In a small R404A circuit, one part must throttle liquid refrigerant between the drier and the evaporator, without moving parts. Coordinates are in mm from the lower end of the suction accumulator's axis: x right, y to the rear, z up.
- Pass about 9 kg/h from 22 to 3 bar.
- The drier's outlet faces −x at (118, −255, −87.5) and takes a 2 mm tube, brazed over 8 mm.
- The evaporator's feed tube opens downward at (44, −8, 0). Its plug has a 2.1 mm bore and is 10 mm long.
- Braze must not block either mouth.
- The accumulator is an upright copper cylinder, 25 mm across from z = 18 to 92. It is cold and may carry the part; heat passed to it is welcome. Once the circuit is brazed, self-adhesive foam tape is wound over it, 6 mm thick in two layers.
- Clips for 2 mm tube stand at (13.6, −225, −87.5) and (13.6, −60, −87.5).
- The compressor nearby shakes the base.
- Build rate: 1,500 a year.

A long, narrow tube throttles by friction alone. Copper brazes to drier and plug and can be wound tightly. The bore is 0.8 mm and the length 1,595 mm; that this passes 9 kg/h is an estimate, to be tested on the first unit.

The way from drier to evaporator takes up only about 655 mm. The other 940 mm are wound round the accumulator in 11 turns of 85.5 mm. The winding's inside is 25.2 mm across, 0.1 mm clear all round, so it slips over the accumulator but does not grip it. The foam tape, pulled tight over both, binds it there, so that the accumulator carries it and the two don't rub as the compressor shakes. The liquid inside also gives heat to the cold vapour there.

The wall is 0.6 mm, which makes the outside 2 mm for drier and clips. Bends have an 8 mm radius. The tube enters the drier by 15 mm, so its mouth lies 7 mm past the braze. At the other end it runs 30 mm up the feed tube, well past the plug.

CAD program (CadQuery, mm):

```python
"""Capillary. The origin lies on the accumulator's axis, 25 mm above its lower end."""

import cadquery as cq

FLOOR = 50
SPLIT = 356
PLATE = 2
DECK = FLOOR + PLATE
BATH_Y = 92
COLD_IN = (-56, 20)
CAPILLARY_TUBE = (2, 0.6)
CAPILLARY_BEND = 8
LEVEL_PITCH, HAIRPINS = 27, 5
CORE_Z = (DECK + SPLIT) / 2
TUBE_HOLES = [(0, (k + 0.5 - HAIRPINS) * LEVEL_PITCH) for k in range(2 * HAIRPINS)]
DRIER_X, DRIER_Y, DRIER = 98, -135, (19, 80)
CAPILLARY_ENTRY = 15  # into the drier: its mouth lies past the braze and short of the screen
TAIL_Z = 170
ACCUMULATOR_AT = (-100, 120)
CAPILLARY_AT, CAPILLARY_R, CAPILLARY_PITCH, CAPILLARY_TURNS, CAPILLARY_LEADS = (*ACCUMULATOR_AT, 195), 13.6, 2.3, 11, (35, 24)
Y = cq.Vector(0, 1, 0)


def bath(place, z):
    return (place[0], BATH_Y + place[1], z)


CORE_FOOT = CORE_Z + TUBE_HOLES[0][1]
CAPILLARY_X = ACCUMULATOR_AT[0] + CAPILLARY_R
CAPILLARY_START = [(DRIER_X - DRIER[1] + CAPILLARY_ENTRY, DRIER_Y, CORE_FOOT), (CAPILLARY_X, DRIER_Y, CORE_FOOT), (CAPILLARY_X, ACCUMULATOR_AT[1] - CAPILLARY_LEADS[0], CORE_FOOT)]
CAPILLARY_END = [(CAPILLARY_X, ACCUMULATOR_AT[1] + CAPILLARY_LEADS[1], TAIL_Z - 20), bath(COLD_IN, TAIL_Z - 20), bath(COLD_IN, TAIL_Z + 30)]


def coiled(before, radius, pitch, turns, leads, after, bend):
    """A helix that runs on straight by its leads at both ends, and then through the corners before and after it."""
    coils = [cq.Wire.makeHelix(pitch, pitch, radius, cq.Vector(0, 0, k * pitch)).Edges()[0] for k in range(turns)]
    start, end = cq.Vector(radius, 0, 0), cq.Vector(radius, 0, turns * pitch)
    lead_in = cq.Wire.makePolygon([*before, start - Y * leads[0], start]).fillet(bend)
    lead_out = cq.Wire.makePolygon([end, end + Y * leads[1], *after]).fillet(bend)
    return cq.Wire.assembleEdges([*lead_in.Edges(), *coils, *lead_out.Edges()])


def pipe(path, d, wall):
    return (
        cq.Workplane(cq.Plane(path.startPoint(), normal=path.tangentAt(0)))
        .circle(d / 2)
        .circle(d / 2 - wall)
        .sweep(path, transition="transformed")
    )


def capillary_path():
    """Wound round the accumulator, which carries it and is warmed by it."""
    before, after = ([cq.Vector(p) - cq.Vector(CAPILLARY_AT) for p in part] for part in (CAPILLARY_START, CAPILLARY_END))
    return coiled(before, CAPILLARY_R, CAPILLARY_PITCH, CAPILLARY_TURNS, CAPILLARY_LEADS, after, CAPILLARY_BEND)


result = pipe(capillary_path(), *CAPILLARY_TUBE)
```
